We need 300 floors a year for a small outdoor robot; each carries castors, motors, boards and battery. Datum: x = 0 centre, y = 0 drive axle, front towards −y, z = 0 ground.
- Side walls: inner faces at x = ±166, 2 mm thick, notched up to z = 63 at y = 20 to 40. Front wall: inner face at y = −384, with two locating pins at x = ±118, their undersides at z = 152; front corners 38 mm inside radius.
- Castor forks turn up to z = 143; M12 stems at (±115, −289.5), through a 310 x 60 x 5 doubler on top.
- One castor may be pushed with 111 N horizontally at z = 62.5.
- Gearmotors, 42 across, lie on y = 0, z = 90. Their brackets stand at z = 63, with M5 at x = ±126 and ±148, y = 19 and 35.
- Cutter at y = −130: 44 mm opening, four M5 on 70 x 36.
- The doubler is held by four M5 at x = ±60 and ±143, y = −289.5; the boards' rubber mounts by four M4 at (±84, −344) and (±122, −140); the battery's runner by four M4 at (±100, −114) and (±87, 29).
- The rear cover's inner face is at y = 50, with M4 at x = 0 and ±130, z = 77.
- Keep 50 mm above ground. Water must run out.

The castors need a floor above 143 mm and the motors one below 69, so a single 3 mm 5052 sheet is bent in steps. Its underside lies at 149 in front, drops to 77 by y = −70, and slopes to 60 at y = −16. A lip at the back rises to 86 and takes the rear cover's screws.

A pushed castor loads the floor with 111 N × 86.5 mm = 9.6 N m. The doubler spreads it, and beside each stem the floor reaches the wall over 110 mm, to be welded without a break. Elsewhere 25 mm lands are enough, with a 0.5 mm gap between them so the sheet goes in freely.

Two tabs enter the walls' notches and the front edge stops on the pins, so the floor sets its own height for welding. Small reliefs clear the pins' flanges.

Bracket holes are 6 mm for M5, to take up welding error. Three 5 mm drains sit in the low part.

The model, in FreeCAD:

```python
"""Floor. High over castors and cutter, low under the motors. It goes in from below, up to two pins in front and with its tabs into the shell's notches."""

import math
import FreeCAD as App
import Part
from FreeCAD import Vector

LENGTH = 482
TYRE_R = 90
SHEET, PLATE = 2, 3  # inside bend radii equal the thickness
CLEAR = {2.5: 2.7, 3: 3.4, 4: 4.5, 5: 5.5}  # clearance hole for each screw
CLINCH = {3: (4.2, 6.3, 1.5), 4: (5.4, 7.9, 2), 5: (6.4, 8.7, 2)}  # self-clinching nuts: hole, body, height
WELD_GAP = 0.5
BODY_X, FRONT_Y, BACK_Y, TOP_Z = 168, -386, 53, 268
INNER_X = BODY_X - SHEET
CORNER_R = 40
KEEL_Z = 60
LEDGE_X = 118
LEDGE_RELIEF = (7, 3)
WELD_LAND_L, WELD_LAND_X, WELD_LAND_Y = 25, 70, (-300, -165, -38)  # lands on the floor's edges, against which the walls are clamped and stitched; the rolled corners keep the gap
CASTOR_LAND_L = 110  # the floor's land beside each castor, welded from end to end
KEEL_TAB_Y = (20, 40)
FLOOR_Z, FLOOR_STEP_Y, RAMP_TOP, RAMP_FOOT_Y = 149, -90, (-70, 77), -16
FLOOR_LIP_Z = 86
DRAINS, DRAIN_D = [(150, -5), (-150, -5), (0, 35)], 5
CUTTER_Y = -130
CUTTER_D = 44
CUTTER_HOLES = (70, 36)
DOUBLER_SCREWS = [(x, 0) for x in (-143, -60, 60, 143)]
COVER_Y = 52
COVER_FOOT_SCREWS, COVER_FOOT_Z = (-130, 0, 130), 77
BRACKET_SCREWS = [(x, y) for x in (126, 148) for y in (19, 35)]
CASTOR_R, CASTOR_X, TRAIL = 62.5, 115, 40
SWIVEL_Y = TYRE_R - LENGTH + CASTOR_R + TRAIL
STEM_D = 12
RUNNER_X = (62, 128)
RUNNER_LEG_W = 50
RUNNER_SCREWS = [(s * 100, -114) for s in (1, -1)]
LEG_X = RUNNER_X[0] + RUNNER_LEG_W / 2
LEG_SCREWS = [(s * LEG_X, 29) for s in (1, -1)]
MOUNTS = [(s * x, y) for x, y in ((84, -344), (122, -140)) for s in (1, -1)]


def grid(across, along):
    """The four corners of a rectangular hole pattern."""
    return [(sx * across / 2, sy * along / 2) for sx in (1, -1) for sy in (1, -1)]


def mirrored(half):
    """The corners of an outline that is symmetric about x = 0, from those of its right half."""
    return [*half, *((-x, *rest) for x, *rest in reversed(half))]


def outline(points):
    """A face through corners (x, y), or (x, y, radius) where they are rounded."""
    spots, ends, edges = [Vector(p[0], p[1], 0) for p in points], [], []
    for k, (point, spot) in enumerate(zip(points, spots)):
        if len(point) == 2:
            ends.append((spot, spot))
            continue
        back, on = (spots[k - 1] - spot).normalize(), (spots[(k + 1) % len(spots)] - spot).normalize()
        half = back.getAngle(on) / 2
        start, end = spot + back * (point[2] / math.tan(half)), spot + on * (point[2] / math.tan(half))
        middle = spot + (back + on).normalize() * (point[2] / math.sin(half) - point[2])
        edges.append(Part.Arc(start, middle, end).toShape())
        ends.append((start, end))
    edges += [Part.makeLine(a[1], b[0]) for a, b in zip(ends, ends[1:] + ends[:1]) if (a[1] - b[0]).Length > 1e-6]
    return Part.Face(Part.Wire(Part.sortEdges(edges)[0]))


def bent(points, thickness):
    """The section of a bent sheet. The points run along one face with the metal on their left; a third number is an inside radius other than the thickness."""
    spots = [Vector(p[0], p[1], 0) for p in points]
    lefts = [Vector(0, 0, 1).cross(b - a).normalize() for a, b in zip(spots, spots[1:])]
    near, far = [], []
    for point, spot, before, after in zip(points, spots, lefts[:1] + lefts, lefts + lefts[-1:]):
        other = spot + (before + after) * (thickness / (1 + before.dot(after)))
        radius, turn = point[2] if len(point) > 2 else thickness, before.cross(after).z
        radii = [(), ()] if abs(turn) < 1e-9 else [(radius + thickness * (turn > 0),), (radius + thickness * (turn < 0),)]
        near.append((spot.x, spot.y, *radii[0]))
        far.append((other.x, other.y, *radii[1]))
    return outline(near + far[::-1])


def rim_of_body(inset):
    """The front corners of the body seen from above, so far inside its skin."""
    return [(s * (BODY_X - inset), FRONT_Y + inset, CORNER_R - inset) for s in (-1, 1)]


def block(x, y, across, along):
    """A full-height block centred on (x, y)."""
    return Part.makeBox(across, along, TOP_Z, Vector(x - across / 2, y - along / 2, 0))


def weld_lands():
    """Where the floor reaches out to the shell's walls."""
    lands = [block(0, y, 2 * INNER_X, WELD_LAND_L) for y in WELD_LAND_Y]
    lands += [block(s * WELD_LAND_X, FRONT_Y + SHEET + WELD_LAND_L / 2, WELD_LAND_L, WELD_LAND_L) for s in (1, -1)]
    return lands


def drills(spots, radius):
    """Full-height cylinders at the spots (x, y)."""
    return [Part.makeCylinder(radius, TOP_Z, Vector(x, y, 0)) for x, y in spots]


CUTTER_SCREWS = grid(*CUTTER_HOLES)
FRONT_LEDGES = [(s * LEDGE_X, FRONT_Y + SHEET) for s in (1, -1)]

inset, back = SHEET + WELD_GAP, COVER_Y - SHEET

# the bent sheet, over the full width
section = bent([(FRONT_Y, FLOOR_Z), (FLOOR_STEP_Y, FLOOR_Z), RAMP_TOP, (RAMP_FOOT_Y, KEEL_Z), (back, KEEL_Z), (back, FLOOR_LIP_Z)], PLATE)
section.Placement = App.Placement(Vector(-BODY_X, 0, 0), App.Rotation(Vector(1, 1, 1), 120))  # x along y, y along z
sheet = section.extrude(Vector(2 * BODY_X, 0, 0))

# its outline seen from above
plan = outline([*rim_of_body(inset), (BODY_X - inset, BACK_Y), (inset - BODY_X, BACK_Y)]).extrude(Vector(0, 0, TOP_Z))
plan = plan.multiFuse([
    *weld_lands(),
    block(0, SWIVEL_Y, 2 * INNER_X, CASTOR_LAND_L),
    block(0, sum(KEEL_TAB_Y) / 2, 2 * BODY_X, KEEL_TAB_Y[1] - KEEL_TAB_Y[0]),
]).removeSplitter()
plan = plan.cut([block(x, y, *LEDGE_RELIEF) for x, y in FRONT_LEDGES])
floor = sheet.common(plan).removeSplitter()

# holes through the level parts
holes = [
    *drills([(s * CASTOR_X, SWIVEL_Y) for s in (1, -1)], STEM_D / 2 + 0.25),
    *drills([(x, SWIVEL_Y + y) for x, y in DOUBLER_SCREWS], CLEAR[5] / 2),
    *drills([(0, CUTTER_Y)], CUTTER_D / 2),
    *drills([(x, CUTTER_Y + y) for x, y in CUTTER_SCREWS], CLINCH[5][0] / 2),
    *drills(MOUNTS, CLEAR[4] / 2),
    *drills(RUNNER_SCREWS + LEG_SCREWS, CLEAR[5] / 2),
    *drills(DRAINS, DRAIN_D / 2),
    *drills(mirrored(BRACKET_SCREWS), CLEAR[5] / 2 + 0.25),
]
# holes through the lip
holes += [Part.makeCylinder(CLINCH[4][0] / 2, PLATE, Vector(x, back, COVER_FOOT_Z), Vector(0, -1, 0)) for x in COVER_FOOT_SCREWS]

result = floor.cut(holes).removeSplitter()
Part.show(result)
```
